Design the button under the right hand's fingers on an underwater scooter. Pressed 4 mm aft, it brings a magnet to a sealed switch; released, it must return.

Datum: y aft; x outward along an arm that slopes down at 38°; heights upright from its centre line. The front wall lies from y 51 to 53.5. Its window spans x 47.3 to 69.7 and 11 mm up and down. Behind it there is room to 12.4 mm up and down. A stop wall stands at y 59.5.

A 7 mm spring of 0.6 mm wire at x 58.5 bears on the stop wall at y 60.5 and needs 16.7 mm at rest. On the same axis 3.8 mm holes pass through the stop wall and a rib at y 66. When locked, a bolt's face stands there at y 68.6. The magnet is 4 × 3 mm, and the switch's face is at x 52.5, y 61.2.

Squeeze: 100 N, locked or not. Sea water and sand. 30,000 a year.

The button has to slide straight, stop on something solid and meet the bolt when locked. It is a hollow ABS cap with 1.8 mm walls, moulded in its colour, with everything inside drawn in one direction.

Its face stands 9 mm proud of the wall and still 5 mm when pressed. A 2 mm flange reaches 1.4 mm past the cap above and below. It rests against the front wall and, after 4 mm, meets the stop, so the 100 N goes into the shell and not into the spring.

A 3.2 mm pin on the spring's axis runs in both holes and keeps the cap from tipping. It ends at y 68.3, 0.3 mm short of the bolt. As a plain column 24.5 mm long it buckles at π² × 2300 × 5.1 / 24.5² = 193 N, above the squeeze. Crossed ribs centre the spring. The magnet sits 0.3 mm inside the flange's rear face, 6 mm from the switch at rest and 2 mm when pressed.

CAD program (CadQuery, mm):

```python
"""Right trigger. Here z is measured from the floor under the scooter; the arm's centre line, from which the brief takes its heights, lies at z = arm_line(x)."""

import math
import cadquery as cq

LEAN = math.tan(math.radians(0.75))  # draft on ribs, bosses and bores
BOND = 0.1
SEAM_Z = 116.5  # between the upper and the lower shell
ARM_ANGLE = 38
ARM_SLOPE = math.tan(math.radians(ARM_ANGLE))
ARM_ROOT = 47
TRIGGER_X, TRIGGER_HALF, TRIGGER_FACE = (47.5, 69.5), 10.7, 42
BEZEL_Y = 51
BEZEL_WALL = 2.5
TRIGGER_WALL = 1.8
FLANGE = 2
FLANGE_HALF = 12.1
SPRING_X = sum(TRIGGER_X) / 2
SPRING_D = 7
SPRING_WIRE = 0.6
TRIGGER_BACK = BEZEL_Y + BEZEL_WALL + FLANGE
SPRING_Y = TRIGGER_FACE + TRIGGER_WALL
HALL_X = 52.5
MAGNET_D, MAGNET_LONG = 4, 3
GUIDE_D = 3.2
LOCK_Y = 71
LOCK_BODY_HALF = 2.4
GUIDE_END = LOCK_Y - LOCK_BODY_HALF - 0.3  # locked, the magnet comes 1.2 nearer under a full grip, and the switch needs 2.25


def outline(corners, y, inset=0.0):
    """A closed line at y through corners of x, z and radius, which run anticlockwise, moved inward by inset."""
    points, arcs = [cq.Vector(c[0], c[1], 0) for c in corners], []
    for k, here in enumerate(points):
        come = (here - points[k - 1]).normalized()
        go = (points[(k + 1) % len(points)] - here).normalized()
        turn = math.atan2(come.cross(go).z, come.dot(go))
        inward = cq.Vector(0, 0, 1).cross(come + go).normalized()
        corner = here + inward * (inset / math.cos(turn / 2))
        r = corners[k][2] - inset
        leg = r * math.tan(turn / 2)
        arcs.append((corner - come * leg, corner + inward * (r * (1 / math.cos(turn / 2) - 1)), corner + go * leg))
    line = cq.Workplane("XZ", origin=(0, y, 0)).moveTo(arcs[-1][2].x, arcs[-1][2].y)
    for start, middle, end in arcs:
        line = line.lineTo(start.x, start.y).threePointArc((middle.x, middle.y), (end.x, end.y))
    return line.close().val()


def along_y(corners, start, end, inset=0.0, lean=0.0):
    """A prism over an outline in x and z that narrows from start to end by its draft."""
    return cq.Solid.makeLoft([outline(corners, y, inset + lean * abs(y - start)) for y in (start, end)], True)


def post(x, root, tip, d, lean=LEAN):
    """A boss or core pin along y on the arm's centre line, d across at its tip."""
    long = abs(tip - root)
    return cq.Solid.makeCone(d / 2 + lean * long, d / 2, long, cq.Vector(x, root, arm_line(x)), cq.Vector(0, tip - root, 0))


def rib(x, z, long, thick):
    """A drafted wall, long by thick at its free edge, which grows toward its root in the trigger's face."""
    high = TRIGGER_BACK - SPRING_Y
    grow = LEAN * high
    return (
        cq.Workplane("XZ", origin=(x, TRIGGER_BACK - 0.3, z))
        .rect(long, thick)
        .workplane(offset=high)
        .rect(long + 2 * grow, thick + 2 * grow)
        .loft(ruled=True)
    )


def arm_line(x):
    return SEAM_Z - (x - ARM_ROOT) * ARM_SLOPE


def slant(x0, x1, half, r):
    """An outline in x and z that slopes with the right arm."""
    return [(x0, arm_line(x0) - half, r), (x1, arm_line(x1) - half, r), (x1, arm_line(x1) + half, r), (x0, arm_line(x0) + half, r)]


back, cap = TRIGGER_BACK, slant(*TRIGGER_X, TRIGGER_HALF, 2.5)
trigger = (
    cq.Workplane(obj=along_y(cap, back, TRIGGER_FACE, 0, 1.5 * LEAN))
    .faces("<Y")
    .edges()
    .fillet(2)
    .union(along_y(slant(TRIGGER_X[0] - 0.3, TRIGGER_X[1] + 0.3, FLANGE_HALF, 1.5), back - FLANGE, back))
    .cut(along_y(cap, back, SPRING_Y, TRIGGER_WALL, 1.5 * LEAN))
)

# magnet holder
rib_x = TRIGGER_X[0] + 1
trigger = (
    trigger.union(post(HALL_X, SPRING_Y - 0.5, back - 0.3, MAGNET_D + 2.4))
    .union(rib((rib_x + HALL_X) / 2, arm_line(HALL_X), HALL_X - rib_x, 4))
    .cut(post(HALL_X, back, SPRING_Y, MAGNET_D - 1.3))
)

trigger = trigger.union(post(SPRING_X, SPRING_Y - 0.5, GUIDE_END, GUIDE_D, 0.7 * LEAN))  # meets the lock's bolt
cross = 2 * (SPRING_D / 2 - SPRING_WIRE - 0.5)
for long, thick in ((cross, 1), (1, cross)):  # crossed ribs centre the spring
    trigger = trigger.union(rib(SPRING_X, arm_line(SPRING_X), long, thick))

magnet = (
    cq.Workplane("XZ", origin=(HALL_X, back, arm_line(HALL_X)))
    .circle((MAGNET_D + BOND) / 2)
    .extrude(MAGNET_LONG + 0.3)
)

result = trigger.cut(magnet)
```
